Ten per contactor, five million a year: this conductor leads up to 7 A from a wire clamp to a fixed contact. Start from the centre of the 3 mm contact tip that is welded on its front face; on two of the ten, a sprung coil contact presses on the back there instead. The M3.5 clamping screw stands 15.3 mm further out, and its end bears on a face 5.4 mm further forward; a steel cage 5 mm wide inside pulls the wire against the back of that spot. The strap is pushed in from outside through a wall slot 4.4 mm wide, at 4.2 to 6.0 mm, and seats in side grooves 7.0 mm apart at the bottom, at 10.0 to 11.7 mm. Room runs from 3.2 mm inward of the tip's centre to 21.1 mm outward. The screw is tightened with 1.2 N m, and the wire may be pulled with 50 N.

Contact and clamp lie at different heights, so the strap is a cranked strip: a tongue for the tip, a riser and a jaw for the screw. Brass C260 conducts well enough, bends cleanly and stamps fast. It is silver-plated.

The section is 4.5 x 1.5 mm, 6.75 mm², so 7 A gives about 1 A/mm². The width leaves 0.25 mm each side in the cage and 0.1 mm of grip in the wall slot. The jaw is squeezed between screw and wire, so the clamping force closes through metal and does not bend it.

Two ears widen the jaw to 7.1 mm over a length of 1.7 mm. They press into the grooves and carry the driver's push and torque into the housing. The riser, with 1.2 mm inside bends, stands just inside the ears and stops a wire that is pushed in too far. Both ends have 0.75 mm corner radii, which help the tongue find its slot.

CAD program (build123d, mm):

```python
"""Terminal strap, drawn where it sits in the contactor: Y runs outward and Z to the front.

The contact tip's centre, on the tongue's front face, is at X 0, Y 7.2, Z 53.5.
"""

from build123d import *

DEPTH = 75
CORNER_R = 0.4
STRAP_T, STRAP_W, STRAP_R, STRAP_BEND_R = 1.5, 4.5, 0.75, 1.2
STRAP_Z = 52
JAW_Z = 57.4
STRAP_Y = (5, 28.1)
RISER_Y = 14.5
EAR_W, EAR_Y = 7.1, (17.2, 18.9)  # the ears lie in grooves of the bay, and take the screwdriver's push


def both_sides(half):
    """An outline from its right half."""
    return [*half, *[(-u, *rest) for u, *rest in reversed(half)]]


def outline(corners):
    """Sketches a polygon; a third number rounds that corner."""
    face = Face(Wire.make_polygon([corner[:2] for corner in corners]))
    for u, v, radius in (corner for corner in corners if len(corner) == 3):
        face = face.fillet_2d(radius, [face.vertices().sort_by_distance((u, v))[0]])
    add(face if face.normal_at().Z > 0 else -face)


def bent(path, thickness, radius):
    """Sketches the edge of a strip from the corners of its centre line and the inside radius of its bends."""
    with BuildLine() as middle:
        FilletPolyline(path, radius=radius + thickness / 2)
    trace(middle.edges(), thickness)


def strap_outline(stretch=0):
    """Tongue, ears and jaw; the flat blank is longer by the stretch."""
    near, far, end = (y + stretch for y in (*EAR_Y, STRAP_Y[1]))
    edge, ear = STRAP_W / 2, EAR_W / 2
    return both_sides([(edge, STRAP_Y[0], STRAP_R), (edge, near), (ear, near, CORNER_R), (ear, far, CORNER_R), (edge, far), (edge, end, STRAP_R)])


STRAP_PATH = [(STRAP_Y[0], STRAP_Z + STRAP_T / 2), *[(RISER_Y + STRAP_T / 2, z + STRAP_T / 2) for z in (STRAP_Z, JAW_Z)], (STRAP_Y[1], JAW_Z + STRAP_T / 2)]

with BuildPart() as strap:
    with BuildSketch(Plane.YZ):
        bent(STRAP_PATH, STRAP_T, STRAP_BEND_R)
    extrude(amount=STRAP_W, both=True)
    with BuildSketch():
        outline(strap_outline())
    extrude(amount=DEPTH, mode=Mode.INTERSECT)

result = strap.part
```
